- Job: passes the levelling force of a palletizing arm from a rear rod to a front rod at the elbow. It keeps its attitude while the arm moves.
- Datum: elbow axis; x back, z up, y outward from the arm's middle plane.
- Pivot: two 35 × 62 × 18 tapered roller bearings at y = 161 to 179 and 187 to 205; a 42 × 62 × 7 seal at y = 154 to 161. The stub's flange ends at y = 152.
- Cap: 62 mm spigot, three M4 on a 74 mm circle, face at y = 213; a 61.6 × 2 O-ring under it lies in a 2.75 mm chamfer at the bore's mouth.
- Rear rod: pin at x = 412, z = 220; eye from y = 147 to 179; up to 2 kN, or 12.5 kN in an emergency stop.
- Front rod: pin at x = -173, z = 146; eye from y = 106 to 138; up to 3.5 kN, or 10 kN in an emergency stop.
- Each pin has a 20 mm seat, 16 long, tapped M8. Its shoulder bears 2 mm outside the eye.
- Indoors, dust and splashes; 300 a year.

Two rods pull in different planes, so this is a bent, twisted lever rather than a flat one. Ductile iron takes that without brittleness, and sand casting gives ribs and long bosses cheaply at 300 a year.

The rear leg is a web 8 mm thick inside rims 26 deep. The front rod runs 88 mm inside the middle of its leg's web, so 3.5 kN puts about 310 N m on that leg. Its web is therefore 23 mm thick, and the hub flares into the rims. An emergency stop brings about 880 N m, which is to be tested.

The hub is up to 92 mm across around the 62 mm bore, which leaves about 12 mm of wall at the cap and more elsewhere. A groove between the bearings takes a circlip, against which their outer rings stand back to back, each on a spacer.

Both pin seats are 17 mm deep, with a screw hole behind each. They are cut in one set-up with the hub's bore, because errors in the legs would tilt the load.

The model, in CadQuery:

```python
"""Bell crank."""

import cadquery as cq
from math import acos, atan2, cos, degrees, hypot, radians, sin, sqrt

LINK = 785  # lower arm, forearm and both rods, pin to pin
REAR_LEG, FRONT_LEG = (412, 220), (-173, 146)  # the crank's legs, x and z from hub to pin; the rods' far pins stand at the same offsets from shoulder and wrist
DRAFT = 1.2
LEAD = 0.5  # lead-in chamfer
RING_LEAD = 2.75
PITCH = {3: 0.5, 4: 0.7, 5: 0.8, 6: 1, 8: 1.25, 10: 1.5, 12: 1.75}
TAP_DRILL = {3: 2.5, 4: 3.3, 5: 4.2, 6: 5, 8: 6.8, 10: 8.5, 12: 10.2}
CLEAR = {3: 3.4, 4: 4.5, 5: 5.5, 6: 6.6, 8: 9, 10: 11, 12: 13.5}
COUNTERBORE = {4: 8, 8: 14, 10: 17.5}
CRANK_Y, CRANK_WEB_Y, CRANK_RIM, CRANK_CORNER = (181, 207), 199, 7, 4
CRANK_HUB_R, CRANK_HUB_Y, CRANK_CAP_Y, CRANK_BOSS_R = 46, 154, 213, 23
CRANK = ((0, 0, 45), (94, 52, -44), (380, -110, -300), (*REAR_LEG, 27), (292, 97, 150), (-28, 432, -260), (*FRONT_LEG, 27), (-150, -4, -100))
CRANK_BACK_Y, CRANK_BACK_X, CRANK_FLARE = 222, (-20, 75), (96, 160)
CRANK_BLEND = 20  # from the front boss into the rims
CRANK_RIBS = (((-53, 183), (-71, 58)), ((30, 187), (74, 78)), ((192, 231), (220, 147)))
EYE_L = 32
EYE_GAP = 2
REAR_ROD_Y, FRONT_ROD_Y = 147, 106  # near face of the eyes
BALL_BEARING = (20, 42, 12)
PIN_SEAT = 16
ROLLER_BEARING = (35, 62, 18)
SEAL_W = 7
CAGE_ROOM = 4
HUB_CLIP = (65, 2, 2.15)  # DIN 472 62x2: the crank's bearings stand back to back against it, each on a spacer
CAP_PCD = 74
CRANK_BEARING_Y = CRANK_HUB_Y + SEAL_W
HUB_CLIP_Y = CRANK_BEARING_Y + ROLLER_BEARING[2] + CAGE_ROOM - HUB_CLIP[1] / 2
REAR_BOSS_Y = REAR_ROD_Y + EYE_L + EYE_GAP
FRONT_BOSS_Y = FRONT_ROD_Y + EYE_L + EYE_GAP
PIN_WALL = 8  # between a pin's seat and its screw's head


def side(y, at=(0, 0)):
    """The plane for sketches in x and z."""
    return cq.Workplane("XZ", origin=(at[0], y, at[1]))


def belt(y, wheels, inset=0):
    """The outline that runs anticlockwise round wheels (x, y, radius); a negative radius is a hollow curve."""
    wheels = [(wx, wy, r - inset) for wx, wy, r in wheels]
    pairs = list(zip(wheels, wheels[1:] + wheels[:1]))
    normals = [
        degrees(atan2(b[1] - a[1], b[0] - a[0]) - acos((a[2] - b[2]) / hypot(b[0] - a[0], b[1] - a[1])))
        for a, b in pairs
    ]

    def rim(wheel, angle):
        wx, wy, r = wheel
        return wx + r * cos(radians(angle)), wy + r * sin(radians(angle))

    sketch = side(y).moveTo(*rim(wheels[0], normals[-1]))
    for (a, b), before, after in zip(pairs, normals[-1:] + normals, normals):
        sweep = (after - before) % 360 - (360 if a[2] < 0 else 0)
        sketch = sketch.threePointArc(rim(a, before + sweep / 2), rim(a, after)).lineTo(*rim(b, after))
    return sketch.close()


def bar(y, start, end, width):
    start, end = cq.Vector(*start), cq.Vector(*end)
    across = (end - start).normalized().cross(cq.Vector(0, 0, 1)) * (width / 2)
    points = [start + across, end + across, end - across, start - across]
    return side(y).polyline([(p.x, p.y) for p in points]).close()


def lathe(points, at=(0, 0, 0)):
    """Revolves a half section (radius, y) about the y axis through a point."""
    return cq.Workplane("XY", origin=at).polyline(points).close().revolve(360, (0, 0, 0), (0, 1, 0))


def crank_clearing():
    """What lies in front of the rims and behind the back."""
    (near, far), (flare_r, flare_y), (start, end), top = CRANK_Y, CRANK_FLARE, CRANK_BACK_X, CRANK_BACK_Y + 1
    flare = lathe([(0, flare_y), (CRANK_HUB_R - 3, flare_y), (flare_r, near), (0, near)])

    # the blend round the foot of the front boss
    foot_r, rise = CRANK_BOSS_R - 1 + CRANK_BLEND, CRANK_BLEND - 0.1
    blend = (
        cq.Workplane("XY", origin=(FRONT_LEG[0], near, FRONT_LEG[1]))
        .moveTo(0, 1)
        .lineTo(foot_r, 1)
        .lineTo(foot_r, CRANK_BLEND - rise)
        .threePointArc(
            (foot_r - CRANK_BLEND / sqrt(2), CRANK_BLEND / sqrt(2) - rise),
            (foot_r - CRANK_BLEND, -rise),
        )
        .lineTo(0, -rise)
        .close()
        .revolve(360, (0, 0, 0), (0, 1, 0))
    )
    front = side(near).circle(LINK).extrude(near - flare_y + 1).cut(flare).cut(blend)

    back = (
        cq.Workplane("XY", origin=(0, 0, -60))
        .polyline([(start, top), (end, far), (LINK, far), (LINK, top)])
        .close()
        .extrude(400)
        .union(lathe([(0, far + 3), (CRANK_HUB_R + 2, far + 3), (flare_r - 20, top), (0, top)]))
    )
    return front, back


def crank_fields():
    """The pockets between the rims and ribs, down to the web."""
    y = CRANK_FLARE[1] - 2
    plate = belt(y, CRANK, CRANK_RIM).extrude(1)
    for ends in CRANK_RIBS:
        plate = plate.cut(bar(y, *ends, CRANK_RIM).extrude(1))
    plate = plate.cut(side(y).circle(CRANK_HUB_R + 1).extrude(1))
    for leg in (REAR_LEG, FRONT_LEG):
        plate = plate.cut(side(y, leg).circle(CRANK_BOSS_R + 4).extrude(1))
    return (
        plate.faces(">Y")
        .wires()
        .toPending()
        .offset2D(-CRANK_CORNER)
        .offset2D(CRANK_CORNER)
        .extrude(y - CRANK_WEB_Y, combine=False, taper=DRAFT)
        .faces(">Y")
        .edges()
        .fillet(3)
    )


def crank_outside():
    far, flare_y = CRANK_Y[1], CRANK_FLARE[1]
    body = belt(far, CRANK).extrude(far - flare_y + 0.5, taper=DRAFT)
    body = body.union(belt(far, CRANK).extrude(far - CRANK_BACK_Y, taper=DRAFT))
    for clearing in crank_clearing():
        body = body.cut(clearing)
    body = body.cut(crank_fields())

    # hub and front boss
    body = body.union(side(far).circle(CRANK_HUB_R).extrude(far - CRANK_HUB_Y, taper=DRAFT))
    body = body.union(side(far).circle(CRANK_HUB_R - 3).extrude(far - CRANK_CAP_Y, taper=DRAFT))
    return body.union(side(far - 2, FRONT_LEG).circle(CRANK_BOSS_R + 1).extrude(far - 2 - FRONT_BOSS_Y, taper=DRAFT))


def make_bell_crank():
    # hub bore with its lead-ins and the groove for the clip
    bore_r, clip_r = ROLLER_BEARING[1] / 2, HUB_CLIP[0] / 2
    body = crank_outside().cut(lathe([
        (0, CRANK_HUB_Y),
        (bore_r + LEAD, CRANK_HUB_Y),
        (bore_r, CRANK_HUB_Y + LEAD),
        (bore_r, HUB_CLIP_Y),
        (clip_r, HUB_CLIP_Y),
        (clip_r, HUB_CLIP_Y + HUB_CLIP[2]),
        (bore_r, HUB_CLIP_Y + HUB_CLIP[2]),
        (bore_r, CRANK_CAP_Y - RING_LEAD),
        (bore_r + RING_LEAD, CRANK_CAP_Y),
        (0, CRANK_CAP_Y),
    ]))

    # M4 threads under the cap
    body = (
        body.copyWorkplane(cq.Workplane("ZX", origin=(0, CRANK_CAP_Y, 0)))
        .polarArray(CAP_PCD / 2, 0, 360, 3)
        .cboreHole(TAP_DRILL[4], 4, 10, round(10 + 3 * PITCH[4]))
    )

    # pin seats, each with its screw from the back
    pin_r = BALL_BEARING[0] / 2
    for (x, z), y, back in ((REAR_LEG, REAR_BOSS_Y, CRANK_Y[1]), (FRONT_LEG, FRONT_BOSS_Y, CRANK_BACK_Y)):
        seat = [(0, 0), (pin_r + LEAD, 0), (pin_r, LEAD), (pin_r, PIN_SEAT + 1), (0, PIN_SEAT + 1)]
        depth = back - y - PIN_SEAT
        body = (
            body.cut(lathe(seat, (x, y, z)))
            .copyWorkplane(cq.Workplane("ZX", origin=(x, back, z)))
            .pushPoints([(0, 0)])
            .cboreHole(CLEAR[8], COUNTERBORE[8], depth - 1 - PIN_WALL, depth)
        )
    return body


result = make_bell_crank()
```
